A gas spring's polished 20 mm rod plunges into its guide at up to 1.4 m/s, carrying drawing oil, scale and slivers. This part wipes the rod before it reaches the bush and seal. Heights count from the guide's top face, up positive.

- Seat: a groove 26 mm across, from -2.8 to -1.0 mm, below a 23.5 mm mouth.
- The rod's end has a 1.3 mm rounded edge. At full stroke the end stands at +1.0 mm; in the extreme it reaches +0.5 mm, and a flat plate lies on it.
- Some wiping edge must stay on the rod's cylinder even then.
- The part goes in by hand and must not turn or rattle.
- Temperature: 0 to 80 °C.
- Quantity: 10,000 a year.

The plate limits the height: anything above +0.5 mm would be crushed. The top therefore stands at +0.4 mm, with its outer edge rounded 0.9 mm.

At the extreme the rod's cylinder ends at 0.5 - 1.3 = -0.8 mm, so a lip at the top alone would lose it. I use two lips. The outer one, 19.0 mm across, meets the dirt first. The second, 19.6 mm across, sits at -0.9 mm and stays on the cylinder. A small V between them lets each bend on its own.

The material is TPU, which is tough against slivers and elastic enough to fold into the groove. The foot is 26.2 mm across in the 26 mm groove and fills its 1.8 mm height, so it is held without play. The 23.2 mm neck is free of the mouth and can give.

Injection moulding forms both lips on the core, and the ring then stretches off it.

CAD program (CadQuery, mm):

```python
"""Scraper. Two lips; the foot grips its groove, and the neck is free to give.

z = 0 is the foot's underside, 2.8 mm below the guide's top face; up is positive.
"""

import cadquery as cq

ROD_D = 20
ROD_UNDER = 0.06  # ground under size; the chrome, polished to Ra 0.1, brings it to 20 f7
GUIDE_H = 23
MOUTH_H = 1  # above the scraper's groove
SEAL_D = 26
SCRAPER_D, SCRAPER_PROUD, CROWN_R = 23.2, 0.4, 0.9  # the crown stays under the end of the bottomed rod
SCRAPER_FOOT, SCRAPER_BORE, FOOT_GRIP, SCRAPER_GRIP = 1.8, 21.2, 0.1, 0.45
WIPE_Z, WIPE_GRIP, WIPE_RELIEF = 1.9, 0.15, 0.5  # a second lip, which the rod's rounded nose never reaches
ROD_R = (ROD_D - ROD_UNDER) / 2
SCRAPER_Z = GUIDE_H - MOUTH_H - SCRAPER_FOOT
SCRAPER_H = GUIDE_H + SCRAPER_PROUD - SCRAPER_Z

foot, neck, wipe = SEAL_D / 2 + FOOT_GRIP, SCRAPER_D / 2, ROD_R - WIPE_GRIP
scraper = (
    cq.Workplane("XZ")
    .moveTo(SCRAPER_BORE / 2, 0)
    .lineTo(foot, 0)
    .lineTo(foot, SCRAPER_FOOT)
    .lineTo(neck, SCRAPER_FOOT)
    .lineTo(neck, SCRAPER_H - CROWN_R)
    .tangentArcPoint((neck - CROWN_R, SCRAPER_H), relative=False)
    .lineTo(ROD_R - SCRAPER_GRIP, SCRAPER_H)
    .lineTo(wipe + WIPE_RELIEF, WIPE_Z + WIPE_RELIEF)
    .lineTo(wipe, WIPE_Z)
    .close()
    .revolve(360, (0, 0, 0), (0, 1, 0))
)

result = scraper
```
